Warm air leaves an outdoor electrical box through an opening in its side wall, 98 mm high and 30 mm wide, with a filter mat behind it. Cover that opening from outside, so that fingers, stones and direct splashes stay out and the air still gets through. Datum: the opening's centre. The wall is 1.5 mm sheet with two M4 press-in nuts, 58 mm above and below the centre. The flat part of the wall reaches 69 mm upward and 47 mm to the nearer side. The only load is a careless boot or a hose. The box is painted and stands on a rail cart in all weathers. One per cart, 20 carts a year.

A flat plate with slots keeps fingers and stones out and lets the air through, without folding or tooling. A plain plate in front of it keeps out direct splashes. I laser-cut the slotted plate from 2 mm 5052 and powder coat it. At 132 x 44 mm it overlaps the opening by 17 mm at top and bottom, where the screws go, and by 7 mm at the sides.

The slots are 3 mm wide, too narrow for a finger, and lie level. Twelve of them, 28 mm long at a pitch of 8 mm, fill 91 of the opening's 98 mm of height and almost all its width. Together they open about 980 mm². The 5 mm bars between them are only 28 mm long, so they stay stiff in thin sheet.

Two M4 x 16 screws in 4.5 mm holes hold it, and it comes off from outside.

Alone, the slotted plate misses the need for splash protection: the slots go straight through, so a third of the opening is bare to a splash or a hose, and the filter mat behind only gets soaked. So a second plate stands in front, without slots: 3 mm 5052, 132 x 80 mm. Two strips of 6 mm aluminium, 80 x 16 mm, hold it off the slotted one along its top and bottom edges, under the same two screws. I cut and coat them the same way, then glue all four pieces into one with epoxy, so that the strips can't turn on their single screws. The strips also shut the gap at top and bottom, as rain falls almost along the wall and would drop in behind the plate. Where they reach past the slotted plate they stand 2 mm off the wall, and what drips through there runs down beside it, clear of the slots. Water then reaches the slots directly only from the two sides, within about 13° of the wall, and the gaps there leave the air about 1,200 mm², more than the slots do.

The part in build123d (millimetres):

```python
"""Grille, of four flat pieces glued into one. The origin is the opening's centre, on the wall's outer face; x points up and z outward."""

from build123d import *

SHEET = 2
COVER_W, COVER_T, STRIP_W, STRIP_T = 80, 3, 16, 6  # the plain plate in front, and the strips that hold it off the slots
CLEAR = {3: 3.4, 4: 4.5, 5: 5.5, 6: 6.6, 8: 9, 12: 12.5}
X, Y, Z = Vector(1, 0, 0), Vector(0, 1, 0), Vector(0, 0, 1)


def at(point, way=Z, across=None):
    """A place whose z points along way."""
    return Plane(point, x_dir=across or (X if abs(way.X) < 0.9 else Y), z_dir=way).location


def spots(points, way=Z):
    return [at(point, way) for point in points]


def pierce(points, d):
    """Round holes in the open sketch."""
    with Locations(*points):
        Circle(d / 2, mode=Mode.SUBTRACT)


GRILLE_HOLES = spots([(x, 0, 0) for x in (-58, 58)])

with BuildPart() as grille:
    with BuildSketch():
        RectangleRounded(132, 44, 3)
        with GridLocations(8, 0, 12, 1):
            SlotOverall(28, 3, rotation=90, mode=Mode.SUBTRACT)
        pierce([p.position for p in GRILLE_HOLES], CLEAR[4])
    extrude(amount=SHEET)
    with BuildSketch(Plane.XY.offset(SHEET)):  # the strips shut the gap at top and bottom; the air leaves at the sides
        with Locations(*[p.position for p in GRILLE_HOLES]):
            RectangleRounded(STRIP_W, COVER_W, 3)
        pierce([p.position for p in GRILLE_HOLES], CLEAR[4])
    extrude(amount=STRIP_T)
    with BuildSketch(Plane.XY.offset(SHEET + STRIP_T)):  # it keeps direct splashes off the slots
        RectangleRounded(132, COVER_W, 3)
        pierce([p.position for p in GRILLE_HOLES], CLEAR[4])
    extrude(amount=COVER_T)

result = grille.part
```
